Body of a flat rotary actuator; 1,500 a year, dry indoor use. Output axis x = y = 0, base z = 0, mm.

- Top plate: seat z 45, spigot 42, M3 at (±22.95, ±13.25).
- Lower bearing: 26 × 5 from z 6; M27 × 1 retainer below.
- Ring gear: 40 diameter, z 25–33.
- Stop foot: 6 wide, radius 17.5, ±20° about −x, underside z 10.5; M2.5 screws from below.
- Pinion sleeve: 20 × 15.8 along x at y 9, z 23; flange seat x 38, M3 at z 6.5 and 39.5.
- Motor: 28 square, 61 long, socket on top; axis y 38.3, z 23, face x 38; M3 at y 28.3, z 5.5 and 40.5.
- Belt drive: x 42–56.
- Covers: x −27.5 (wiring behind) and 56.5, M2.5 on 72 × 37 about y 15.5, z 23.
- Lead's strain relief: in the left cover at y 20, z 26; barbs 13.7 across, reaching in to x −20.
- Customer: M4, 34 square with 4 mm dowels on side y −25, centre z 23; 40 × 24 in base.

Load: 150 N sideways at z 80.

The motor needs a long straight tunnel, so I extrude the body in 6063-T6 with the tunnel in its section, then saw it to 84 mm. The tunnel is 30.5 × 29 mm, which lets the 28 mm motor shift to tension the belt. A 13 mm wide channel above it passes the motor's socket.

The seats on the output axis are bored from above. The steps narrow downwards from the 42 mm spigot seat, through a 41.6 mm gear chamber, to the 26 mm bearing seat, so both seats can be cut in one holding and stay in line. The M27 thread is cut from the base.

The chamber clears the ring gear by 0.8 mm all round. That leaves 1.7 mm of wall towards the motor tunnel, the thinnest place between the two.

An 18.5 mm deep pocket at the right end takes the belt drive, and its floor seats both the sleeve and the motor bracket. A 12 mm deep bay at the left end holds the wiring.

The part in FreeCAD (millimetres):

```python
"""Housing."""

import math

import FreeCAD as App
import Part
from FreeCAD import Vector

LENGTH, DEPTH, HEIGHT = 88, 81, 46
COVER_T = 2
AXIS_TO_END, AXIS_TO_SIDE = 29.5, 25
LEFT = COVER_T - AXIS_TO_END
RIGHT = LENGTH - AXIS_TO_END - COVER_T
FRONT, BACK = -AXIS_TO_SIDE, DEPTH - AXIS_TO_SIDE
MID_Y, MID_Z = (FRONT + BACK) / 2, HEIGHT / 2
TOP_CHAMFER, FOOT_CHAMFER = 1.5, 0.5
BAND_W, BAND_DEPTH, BAND_SLOPE = 22, 1.5, 0.8  # the same band on the far side
RIBS, RIB_PITCH, RIB_W, RIB_H = 10, 2, 1.6, 0.4
LEAD_IN = 0.5
PITCH = {2.5: 0.45, 3: 0.5, 4: 0.7}
CLEAR = {2.5: 2.9, 3: 3.4}
DRILL_POINT = 140
MOUTH = 0.2  # chamfer of a tapped hole
MOUNT_M, MOUNT_PITCH, MOUNT_DEPTH = 4, 34, 6
LOCATE_D, LOCATE_SLOT, LOCATE_DEPTH = 4, 5, 3  # for ISO 8734 dowels, H7; the depth
SIDE_HOLES = [(x, MID_Z + z) for z in (-MOUNT_PITCH / 2, MOUNT_PITCH / 2) for x in (-MOUNT_PITCH / 2, MOUNT_PITCH / 2)]
LOCATE_HOLE_Z, LOCATE_SLOT_Z = MID_Z - MOUNT_PITCH / 2, MID_Z + MOUNT_PITCH / 2
BASE_PITCH_X, BASE_PITCH_Y = 40, 24
BASE_HOLES = [(i * BASE_PITCH_X / 2, j * BASE_PITCH_Y / 2) for i, j in ((1, 1), (-1, 1), (-1, -1), (1, -1))]
COVER_M = 2.5
COVER_TAP = 5
COVER_PITCH_Y, COVER_PITCH_Z = 72, 37
COVER_HOLES = [(i * COVER_PITCH_Y / 2, j * COVER_PITCH_Z / 2) for i, j in ((1, 1), (-1, 1), (-1, -1), (1, -1))]
PLATE_D = 62
RECESS_D, RECESS_DEPTH = PLATE_D + 0.4, 1
RECESS_Z = HEIGHT - RECESS_DEPTH
SPIGOT_D = 42
PLATE_M = 3
PLATE_TAP = 7.5
PLATE_PCD = 53
PLATE_ANGLE = 30
PLATE_HOLES = [(i * PLATE_PCD / 2 * math.cos(math.radians(PLATE_ANGLE)), j * PLATE_PCD / 2 * math.sin(math.radians(PLATE_ANGLE)))
               for i, j in ((1, 1), (-1, 1), (-1, -1), (1, -1))]
LOWER_D = 26
CHAMBER_D, CHAMBER_Z, SPIGOT_SEAT = 41.6, 13, 3.5
RETAINER_M = 27
RETAINER_TAP = 5.7
OFFSET = 9
PINION_X = 11.5
STOP_R = 17.5
STOP_W = 6
STOP_ARC = 20
STOP_T = 2.5
STOP_M = 2.5
STOP_CBORE_D = 5
STOP_CBORE = 5
STOP_Z = CHAMBER_Z - STOP_T
STOP_HOLES = [(STOP_R * math.cos(math.radians(STOP_ARC)), j * STOP_R * math.sin(math.radians(STOP_ARC))) for j in (1, -1)]
CENTRES = 29.3  # for this belt on these pulleys
MOTOR_Y = OFFSET + CENTRES
TUNNEL_FROM, TUNNEL_TO, TUNNEL_H, TUNNEL_R = 22.5, 53, 29, 1
CHANNEL_W, CHANNEL_H = 13, 40  # channels above and below the motor; its socket passes along the upper one
POCKET_FROM, POCKET_TO, POCKET_H, POCKET_R, POCKET_DEPTH = -16.5, 48.5, 42, 4.5, 18.5
POCKET_X = RIGHT - POCKET_DEPTH
BAY_FROM, BAY_DEPTH, BUSH_ROOM_D, BUSH_ROOM = 16.5, 12, 15, 8.5
SLEEVE_D = 20
SLEEVE_L = 15.8
PASSAGE_D = 10
SLEEVE_PITCH = 33  # its screws pass outside the large pulley
UNIT_M = 3
UNIT_TAP = 6.5
BRACKET_SLOT_AT = -10
BRACKET_PITCH = 35
BRACKET_HOLES = [(MOTOR_Y + BRACKET_SLOT_AT, MID_Z + j * BRACKET_PITCH / 2) for j in (1, -1)]
SLEEVE_HOLES = [(OFFSET, MID_Z + j * SLEEVE_PITCH / 2) for j in (1, -1)]
LEAD_Y = 20
LEAD_Z = 26
UP, DOWN = Vector(0, 0, 1), Vector(0, 0, -1)
TO_RIGHT, TO_LEFT, TO_FRONT = Vector(1, 0, 0), Vector(-1, 0, 0), Vector(0, -1, 0)


def tan(degrees):
    return math.tan(math.radians(degrees))


def polar(r, degrees):
    return Vector(r * math.cos(math.radians(degrees)), r * math.sin(math.radians(degrees)), 0)


def face_of(curves):
    return Part.Face(Part.Wire([c.toShape() for c in curves]))


def turned(*corners):
    """A turned piece about the z axis, from (diameter, z) corners."""
    points = [Vector(d / 2, 0, z) for d, z in corners]
    return Part.Face(Part.makePolygon(points + points[:1])).revolve(Vector(0, 0, 0), UP, 360)


def drill_depth(m, depth):
    """How deep the core hole of a blind thread goes."""
    return depth + 3 * PITCH[m]


def tapped_hole(m, depth, place, out):
    """A blind thread from place, with its chamfer, core hole and drill point; out points out of the material."""
    core, deep = m - PITCH[m], drill_depth(m, depth)
    hole = turned((0, 0), (m + 2 * MOUTH, 0), (m, -MOUTH), (m, -depth), (core, -depth), (core, -deep),
                  (0, -deep - core / 2 / tan(DRILL_POINT / 2)))
    hole.Placement = App.Placement(place, App.Rotation(UP, out))
    return hole


def fillet_along_x(shape, radius):
    """Rounds all the straight edges parallel to x."""
    edges = [e for e in shape.Edges if abs(e.tangentAt(e.FirstParameter).x) > 0.99]
    return shape.makeFillet(radius, edges)


def block(x, length, y_from, y_to, height):
    """A box from x along +x, centred on the height of the housing."""
    return Part.makeBox(length, y_to - y_from, height, Vector(x, y_from, MID_Z - height / 2))


def ribbed_band():
    """The band sunk into the front, with its ribs."""
    def at(y, z):
        return Vector(LEFT, FRONT + y, MID_Z + z)

    start, last = at(0, -BAND_W / 2), at(BAND_DEPTH, BAND_SLOPE - BAND_W / 2)
    curves = [Part.LineSegment(start, last)]
    for i in range(RIBS):
        z = (i - (RIBS - 1) / 2) * RIB_PITCH
        rib_from, rib_to = at(BAND_DEPTH, z - RIB_W / 2), at(BAND_DEPTH, z + RIB_W / 2)
        curves.append(Part.LineSegment(last, rib_from))
        curves.append(Part.Arc(rib_from, at(BAND_DEPTH - RIB_H, z), rib_to))
        last = rib_to
    for point in (at(BAND_DEPTH, BAND_W / 2 - BAND_SLOPE), at(0, BAND_W / 2), start):
        curves.append(Part.LineSegment(last, point))
        last = point
    return face_of(curves).extrude(Vector(RIGHT - LEFT, 0, 0))


def housing_extrusion():
    """The extrusion, along x."""
    outline = [(FRONT + FOOT_CHAMFER, 0), (BACK - FOOT_CHAMFER, 0), (BACK, FOOT_CHAMFER), (BACK, HEIGHT - TOP_CHAMFER),
               (BACK - TOP_CHAMFER, HEIGHT), (FRONT + TOP_CHAMFER, HEIGHT), (FRONT, HEIGHT - TOP_CHAMFER), (FRONT, FOOT_CHAMFER)]
    points = [Vector(LEFT, y, z) for y, z in outline]
    body = Part.Face(Part.makePolygon(points + points[:1])).extrude(Vector(RIGHT - LEFT, 0, 0))
    band = ribbed_band()
    tunnel = block(LEFT, RIGHT - LEFT, TUNNEL_FROM, TUNNEL_TO, TUNNEL_H)
    channel = block(LEFT, RIGHT - LEFT, MOTOR_Y - CHANNEL_W / 2, MOTOR_Y + CHANNEL_W / 2, CHANNEL_H)
    tunnel = fillet_along_x(tunnel.fuse(channel).removeSplitter(), TUNNEL_R)
    return body.cut([band, band.mirror(Vector(0, MID_Y, 0), Vector(0, 1, 0)), tunnel])


def stop_outline(width):
    """The curved foot of the stop block, about +x."""
    inner, outer = STOP_R - width / 2, STOP_R + width / 2
    return face_of([
        Part.Arc(polar(outer, -STOP_ARC), polar(outer, 0), polar(outer, STOP_ARC)),
        Part.Arc(polar(outer, STOP_ARC), polar(STOP_R, STOP_ARC) + polar(width / 2, STOP_ARC + 90), polar(inner, STOP_ARC)),
        Part.Arc(polar(inner, STOP_ARC), polar(inner, 0), polar(inner, -STOP_ARC)),
        Part.Arc(polar(inner, -STOP_ARC), polar(STOP_R, -STOP_ARC) + polar(width / 2, -STOP_ARC - 90), polar(outer, -STOP_ARC)),
    ])


seat_z = RECESS_Z - SPIGOT_SEAT
housing = housing_extrusion()

# Plate recess, spigot seat, gear chamber, lower bearing seat and retainer thread
housing = housing.cut(turned(
    (0, HEIGHT), (RECESS_D, HEIGHT), (RECESS_D, RECESS_Z), (SPIGOT_D + 2 * LEAD_IN, RECESS_Z), (SPIGOT_D, RECESS_Z - LEAD_IN),
    (SPIGOT_D, seat_z), (CHAMBER_D, seat_z), (CHAMBER_D, CHAMBER_Z), (LOWER_D + 2 * LEAD_IN, CHAMBER_Z),
    (LOWER_D, CHAMBER_Z - LEAD_IN), (LOWER_D, RETAINER_TAP),
    (RETAINER_M, RETAINER_TAP), (RETAINER_M, MOUTH), (RETAINER_M + 2 * MOUTH, 0), (0, 0)))
stop_pocket = stop_outline(STOP_W).extrude(Vector(0, 0, STOP_T))
stop_pocket.Placement = App.Placement(Vector(0, 0, STOP_Z), App.Rotation(UP, 180))
housing = housing.cut(stop_pocket)
housing = housing.cut([tapped_hole(PLATE_M, PLATE_TAP, Vector(x, y, RECESS_Z), UP) for x, y in PLATE_HOLES])

# Belt pocket and the seat of the pinion sleeve
housing = housing.cut(fillet_along_x(block(POCKET_X, POCKET_DEPTH, POCKET_FROM, POCKET_TO, POCKET_H), POCKET_R))
sleeve_at = Vector(POCKET_X, OFFSET, MID_Z)
housing = housing.cut(Part.makeCone(SLEEVE_D / 2 + LEAD_IN, SLEEVE_D / 2, LEAD_IN, sleeve_at, TO_LEFT))
housing = housing.cut(Part.makeCylinder(SLEEVE_D / 2, SLEEVE_L, sleeve_at, TO_LEFT))
housing = housing.cut(Part.makeCylinder(PASSAGE_D / 2, POCKET_X - PINION_X, sleeve_at, TO_LEFT))
housing = housing.cut([tapped_hole(UNIT_M, UNIT_TAP, Vector(POCKET_X, y, z), TO_RIGHT) for y, z in SLEEVE_HOLES + BRACKET_HOLES])

# Wiring bay, with room for the strain relief's barbs
housing = housing.cut(fillet_along_x(block(LEFT, BAY_DEPTH, BAY_FROM, POCKET_TO, CHANNEL_H), POCKET_R))
housing = housing.cut(Part.makeCylinder(BUSH_ROOM_D / 2, BUSH_ROOM, Vector(LEFT, LEAD_Y, LEAD_Z), TO_RIGHT))

# Cover screws in both ends
housing = housing.cut([tapped_hole(COVER_M, COVER_TAP, Vector(x, MID_Y + y, MID_Z + z), out)
                       for out, x in ((TO_LEFT, LEFT), (TO_RIGHT, RIGHT)) for y, z in COVER_HOLES])

# Side mounting face
housing = housing.cut([tapped_hole(MOUNT_M, MOUNT_DEPTH, Vector(x, FRONT, z), TO_FRONT) for x, z in SIDE_HOLES])
housing = housing.cut(Part.makeCylinder(LOCATE_D / 2, LOCATE_DEPTH, Vector(0, FRONT, LOCATE_HOLE_Z), Vector(0, 1, 0)))
r = LOCATE_D / 2
low, high = LOCATE_SLOT_Z - LOCATE_SLOT / 2 + r, LOCATE_SLOT_Z + LOCATE_SLOT / 2 - r
locate_slot = face_of([
    Part.Arc(Vector(r, FRONT, high), Vector(0, FRONT, high + r), Vector(-r, FRONT, high)),
    Part.LineSegment(Vector(-r, FRONT, high), Vector(-r, FRONT, low)),
    Part.Arc(Vector(-r, FRONT, low), Vector(0, FRONT, low - r), Vector(r, FRONT, low)),
    Part.LineSegment(Vector(r, FRONT, low), Vector(r, FRONT, high)),
])
housing = housing.cut(locate_slot.extrude(Vector(0, LOCATE_DEPTH, 0)))

# Base: mounting holes and the screws of the stop block
housing = housing.cut([tapped_hole(MOUNT_M, MOUNT_DEPTH, Vector(x, y, 0), DOWN) for x, y in BASE_HOLES])
for x, y in STOP_HOLES:
    housing = housing.cut(Part.makeCylinder(CLEAR[STOP_M] / 2, CHAMBER_Z, Vector(-x, y, 0)))
    housing = housing.cut(Part.makeCylinder(STOP_CBORE_D / 2, STOP_CBORE, Vector(-x, y, 0)))

result = housing.removeSplitter()
Part.show(result)
```
